A tubular motor housing hangs from a load cell in the knee drive of a powered leg. This part closes the tube's top and carries the drive's whole force into the load cell. Depths run down from this part's top face, against which the load cell is tightened over a 0.5 mm shim.

- Load cell: an M8 stud on the axis, reaching 6.5 mm deep. Its body, 25 mm across, lies 1.5 mm above the top face.
- Housing: 36 mm outside, its rim at 2.5 mm, with an internal M33 x 1 thread running 6 mm down from the rim.
- The motor's rear end is at 10 mm and must not be touched.
- Force: 2.1 kN, push and pull, reversing at each step.
- Nothing may stand out beyond the housing's outside, yet the part must be tightened firmly and undone for service.
- Yearly need: 3.

The force enters on the axis and leaves at the rim, so the part is a thick disc with two concentric threads. Turning both in one chucking keeps the load cell in line with the motor.

The flange is 36 mm across, flush with the tube, and 2.5 mm thick. Below it a 2 mm relief lets the M33 x 1 thread run out, so the flange seats squarely on the rim. The disc ends at 8 mm, which covers the 6.5 mm stud and leaves 2 mm to the motor.

With a flush rim there is nowhere for spanner flats. Four 5 mm holes on a 20 mm circle take a pin spanner instead. The load cell's body covers them, so the cap is tightened before the cell goes in, and for service the cell comes off first. Both threads go in with medium threadlocker, because the reversing force could work them loose.

7075-T6 suits the M8 thread, which carries 2.1 kN in aluminium.

CAD program (CadQuery, mm):

```python
"""Motor cap. z = 0 is the drive's upper pivot, 22 mm above the cap's top face; z points up."""

import cadquery as cq

RELIEF = 2
CLEVIS_END = 12
SHIM = 0.5  # one at each end of the load cell, peeled to set which way the cell's leads point once its thread is tight; 0.05 turns them 14 degrees
CELL_L = 9
STUD_D = 8
TUBE_D = 36
TUBE_TOP = 24.5
CAP_END = 30
CAP_THREAD = 33

CELL_TOP = CLEVIS_END + SHIM
CAP_FACE = CELL_TOP + CELL_L + SHIM


def below(*points):
    """Half section (diameter, depth) of a piece of a drive unit."""
    return cq.Workplane("XZ").polyline([(d / 2, -t) for d, t in points]).close()


d = TUBE_D
screw = CAP_THREAD

result = (
    below((STUD_D, CAP_FACE), (d - 2, CAP_FACE), (d, CAP_FACE + 1), (d, TUBE_TOP), (screw - 1.6, TUBE_TOP), (screw - 1.6, TUBE_TOP + RELIEF),
          (screw, TUBE_TOP + RELIEF), (screw, CAP_END - 0.7), (screw - 1.4, CAP_END), (STUD_D, CAP_END))
    .revolve(360, (0, 0), (0, 1))
    .faces(">Z").workplane()
    .polarArray(10, 45, 360, 4).hole(5)  # for a pin spanner
)
```
